Two of these tie together the side plates of a robot's shin, one in front and one behind. The plates' inner faces are 40 mm apart. Taking the spacer's centre as datum, each plate has two 3.4 mm holes at 5 mm above and below it. A plastic cover is fixed to the outward-looking face by four M3 screws, at 14 mm either side and 14 mm above and below; each reaches 5 mm in. A motor case passes on the other side, 6 mm from the centre plane.

Ankle torque of 20 N m tries to slide one plate past the other. With the plates' middles 45 mm apart that is 440 N, so 220 N for each spacer. The knee drives only one plate; half its 60 N m, 120 mm higher up, adds 125 N fore and aft on each. 160 a year.

The 220 N acts along the plates, so the spacer needs height more than thickness. I make it 40 mm high and 8 mm thick, which leaves 2 mm to the motor case. It is milled from 7075-T6, with its ends cut square at 40 mm, because they set the plates' distance and keep them parallel.

A 16 × 28 mm window takes out weight where little is carried. Two bars of 6 × 8 mm remain above and below it. Each takes 110 N over a 16 mm length: 110 × 8 / 48 = 18 MPa, which is little for this alloy. The 125 N adds 125 × 8 / 128 = 8 MPa. The corners have a 4 mm radius for the cutter.

Each end has two M3 threads, 7.5 mm deep, and their drill points stop 3 mm short of the window. The cover's four threads go right through the 8 mm, so they are easy to tap.

CAD program (CadQuery, mm):

```python
"""Shin spacer."""

import cadquery as cq

PITCH = {2: 0.4, 2.5: 0.45, 3: 0.5, 4: 0.7}  # ISO metric coarse
THREAD_DEPTH = 7.5
SHIN_GAP = 20
SPACER_T = 8
SPACER_H = 40


def tap(body, plane, points, m, depth=THREAD_DEPTH):
    """Blind threads under a joint face, drilled three pitches deeper."""
    return (
        body.copyWorkplane(cq.Workplane(plane))
        .pushPoints(points)
        .cboreHole(m - PITCH[m], m, depth, depth + 3 * PITCH[m])
    )


window = cq.Workplane("XZ").rect(16, 28).extrude(SPACER_T, both=True).edges("|Y").fillet(4)
spacer = cq.Workplane("XY").box(2 * SHIN_GAP, SPACER_T, SPACER_H).cut(window)

for s in (-1, 1):
    end = cq.Plane(origin=(s * SHIN_GAP, 0, 0), xDir=(0, 1, 0), normal=(s, 0, 0))
    spacer = tap(spacer, end, [(0, -5), (0, 5)], 3)

spacer = (
    spacer.copyWorkplane(cq.Workplane("XZ", origin=(0, -SPACER_T / 2, 0)))
    .rarray(28, 28, 2, 2)
    .hole(3)
)

result = spacer
```
